This wheel drives a duct robot's track, a stainless 06B-1 chain (pitch 9.525 mm, rollers 6.35 mm, 5.72 mm between the inner plates), through water, grease and grit. Its shaft is 15 mm thick, with a 5 x 5 x 12 key sunk 3 mm and centred 7 mm inboard of the chain's middle plane; a collar stands 14.65 mm inboard of that plane and a circlip 2.65 mm outboard, and the wheel fills the space between them. The chain's pins must run 25.9 mm from the axle, the torque reaches 6 N m, and 200 are needed a year.

The pin radius fixes the tooth count: 9.525/(2 sin(180°/17)) = 25.9 mm, so 17 teeth. They are 5.3 mm wide to enter the 5.72 mm chain, and their flanks thin by 1 mm a side towards the tips, which guides the chain on.

At 6 N m the chain pulls 6/0.0259 = 230 N. The key sees more: 800 N at the shaft's skin, on 2 mm of height and 7 mm of straight length, or 57 MPa. Stainless 304 takes that and doesn't rust.

The circlip lies right at the outer face of the teeth, so the whole 12 mm hub goes inboard, where the key is. Its 30 mm diameter stays well inside the chain's plates. A set screw through the hub bears on the key and takes out its rattle.

The blank is turned, the teeth are milled and the keyway is broached, so 200 a year need no special tooling.

The model, in FreeCAD:

```python
"""Drive sprocket. z = 0 is the hub's end at the shaft's collar, and z points outboard; the chain's middle plane lies at z = 14.65.
TRACK_Y, HUB_Y and DRIVE_KEY_Y are stations counted outward from the robot's middle."""

import math
import FreeCAD as App
import Part
from FreeCAD import Vector

KEY_W = 5
KEY_HUB = 2.3
EDGE = 0.5  # chamfer on turned edges and bore mouths
CHAIN_PITCH = 9.525
ROLLER_D = 6.35
TEETH = 17
TOOTH_W = 5.3
SPROCKET_OD = 55.4
PITCH_R = CHAIN_PITCH / 2 / math.sin(math.pi / TEETH)
TRACK_Y = 110
HUB_D = 30
HUB_L = 12
HUB_Y = TRACK_Y - TOOTH_W / 2 - HUB_L
HUB_BORE = 15
DRIVE_KEY_Y = 103

ORIGIN = Vector(0, 0, 0)
AXIS = Vector(0, 0, 1)


def polar(radius, degrees):
    return Vector(radius * math.cos(math.radians(degrees)), radius * math.sin(math.radians(degrees)), 0)


def turned(*points):
    """A turned piece, its half section running through (radius, z) points."""
    corners = [Vector(r, 0, z) for r, z in points]
    section = Part.Face(Part.makePolygon(corners + corners[:1]))
    return section.revolve(ORIGIN, AXIS, 360)


def tooth_gap():
    """The gap between two sprocket teeth, on +x (ISO 606); it closes outside the tips."""
    seat, flank, spread = 0.505 * ROLLER_D, 0.12 * ROLLER_D * (TEETH + 2), 70 - 45 / TEETH
    centre = Vector(PITCH_R, 0, 0) + polar(seat + flank, 180 - spread)
    start, middle, tip = [centre + polar(flank, a - spread) for a in (0, 8, 16)]
    start_2, middle_2, tip_2 = [Vector(p.x, -p.y, 0) for p in (start, middle, tip)]
    edges = [
        Part.Arc(tip, middle, start).toShape(),
        Part.Arc(start, Vector(PITCH_R - seat, 0, 0), start_2).toShape(),
        Part.Arc(start_2, middle_2, tip_2).toShape(),
        Part.LineSegment(tip_2, tip).toShape(),
    ]
    return Part.Face(Part.Wire(edges))


length = HUB_L + TOOTH_W
tip, root = SPROCKET_OD / 2, SPROCKET_OD / 2 - 4

# Hub and rim, the teeth thinned to the tips; the seam lies in the tooth gap on -x
sprocket = turned(
    (0, 0),
    (HUB_D / 2 - EDGE, 0),
    (HUB_D / 2, EDGE),
    (HUB_D / 2, HUB_L),
    (root, HUB_L),
    (tip, HUB_L + 1),
    (tip, length - 1),
    (root, length),
    (0, length),
).rotated(ORIGIN, AXIS, 180)

# Tooth gaps
gap = tooth_gap().extrude(Vector(0, 0, TOOTH_W)).translated(Vector(0, 0, HUB_L))
sprocket = sprocket.cut([gap.rotated(ORIGIN, AXIS, 180 + k * 360 / TEETH) for k in range(TEETH)])

# Bore with chamfered mouths
bore = turned(
    (0, 0),
    (HUB_BORE / 2 + EDGE, 0),
    (HUB_BORE / 2, EDGE),
    (HUB_BORE / 2, length - EDGE),
    (HUB_BORE / 2 + EDGE, length),
    (0, length),
)
sprocket = sprocket.cut(bore)

# Keyway
sprocket = sprocket.cut(Part.makeBox(HUB_BORE / 2 + KEY_HUB, KEY_W, length, Vector(0, -KEY_W / 2, 0)))

# M4 set screw on the key
sprocket = sprocket.cut(Part.makeCylinder(2, HUB_D, Vector(0, 0, DRIVE_KEY_Y - HUB_Y), Vector(1, 0, 0)))

result = sprocket
Part.show(result)
```
